Above a pair of guard doors runs a rail that ties the guard's corners together. Measure from its middle.

- Corner blocks: 40 mm cubes, 1,290 mm apart between faces, each with an M8 screw along the rail's axis.
- Door posts: 40 mm square, under the rail at ±505, each held by an M8 screw from above. They stand on a second rail, which is also held only at the guard's corners.
- Roof pane on top: M5 screws at −580, 0 and 580.
- Inner side: M5 screws at ±15 for a door catch and at ±585 for fixed panes.
- Outer side: a door switch at ±482.5, each with two M4 screws 30 mm apart. Its 4.5 mm lead has to get to the inside.

All side screws are at mid width. A person may lean on the middle with 300 N. The hall is damp and the rail should need no paint. Thirty a year.

Screws enter this rail from three sides and both ends, so it is cut from a 40 mm aluminium profile, 6063-T6, that needs no paint and offers thread along every face. Its 2 mm skin is backed by an 11 mm rib behind the middle of each face, and a port runs along its axis.

Sawn to 1,290 mm, the rail has its port tapped M8 at both ends for the corner blocks. The side threads go about 10 mm into the ribs, so there are no loose nuts. The door posts' screws pass 9 mm holes at ±505, and the switch leads 7 mm holes at ±482.5, which leave room for a sleeve.

The door posts stand on a rail that can give as well, so the span is the full 1,290 mm between the corner blocks. With 11.6 cm⁴, 300 N in the middle bends it 1.7 mm at 17 MPa. All holes are drilled in one jig.

CAD program (CadQuery, mm):

```python
"""Near top rail."""

import cadquery as cq

PITCH = {3: 0.5, 4: 0.7, 5: 0.8, 6: 1, 8: 1.25, 10: 1.5, 12: 1.75, 16: 2}
CLEAR = {3: 3.4, 4: 4.5, 5: 5.5, 6: 6.6, 8: 9, 10: 11, 12: 13.5}
LEAD_HOLE = 7
GUARD_END = 665
PROFILE = 40
ROOF_SCREW_X = (-580, 0, 580)
HINGE_POST_X = 505
STRIP_PANE_X = 585
DOOR_AXIS_X = 482.5
PAIR = (-15, 15)
BOTH = (-1, 1)
PORT = 8
RIB, SKIN = 11, 2

half = PROFILE / 2
cell = (PROFILE - RIB) / 2 - SKIN
end = GUARD_END - PROFILE / 2


def core(d):
    return round(d - PITCH[d] + 0.01, 1)


def profile_section():
    """Closed aluminium profile with a screw port, four ribs that take the screws in its faces, and two lines along each face."""
    lines = [p for s in BOTH for t in BOTH for p in ((s * half, t * (half - 5)), (t * (half - 5), s * half))]
    return (
        cq.Sketch()
        .rect(PROFILE, PROFILE)
        .vertices()
        .fillet(2)
        .reset()
        .rarray(cell + RIB, cell + RIB, 2, 2)
        .rect(cell, cell, mode="s")
        .reset()
        .circle(core(PORT) / 2, mode="s")
        .push(lines)
        .rect(1.2, 1.2, angle=45, mode="s")
        .reset()
    )


def tap_rib(body, normal, xs, d=5):
    """Blind tapped holes from a face; the core hole goes three pitches deeper."""
    depth = 9.5 if d == 5 else 10.5
    origin = tuple(half * n for n in normal)
    face = cq.Workplane(cq.Plane(origin, (1, 0, 0), normal)).pushPoints([(x, 0) for x in xs])
    thread = face.circle(d / 2).extrude(-depth)
    hole = face.circle(core(d) / 2).extrude(-(depth + 3 * PITCH[d]))
    return body.cut(thread).cut(hole)


TOP, FRONT, BACK = (0, 0, 1), (0, -1, 0), (0, 1, 0)

rail = cq.Workplane("YZ", origin=(-end, 0, 0)).placeSketch(profile_section()).extrude(2 * end)
for s in BOTH:
    rail = rail.cut(cq.Workplane("YZ", origin=(s * end, 0, 0)).circle(PORT / 2).extrude(-s * 20))

rail = rail.cut(
    cq.Workplane("XY")
    .pushPoints([(s * HINGE_POST_X, 0) for s in BOTH])
    .circle(CLEAR[8] / 2)
    .extrude(PROFILE, both=True)
)
rail = tap_rib(rail, FRONT, [s * STRIP_PANE_X for s in BOTH])
rail = tap_rib(rail, TOP, ROOF_SCREW_X)
rail = tap_rib(rail, FRONT, PAIR)
rail = tap_rib(rail, BACK, [s * DOOR_AXIS_X + x for s in BOTH for x in PAIR], d=4)

# the switches' leads
rail = rail.cut(
    cq.Workplane("XZ")
    .pushPoints([(s * DOOR_AXIS_X, 0) for s in BOTH])
    .circle(LEAD_HOLE / 2)
    .extrude(PROFILE, both=True)
)

result = rail
```
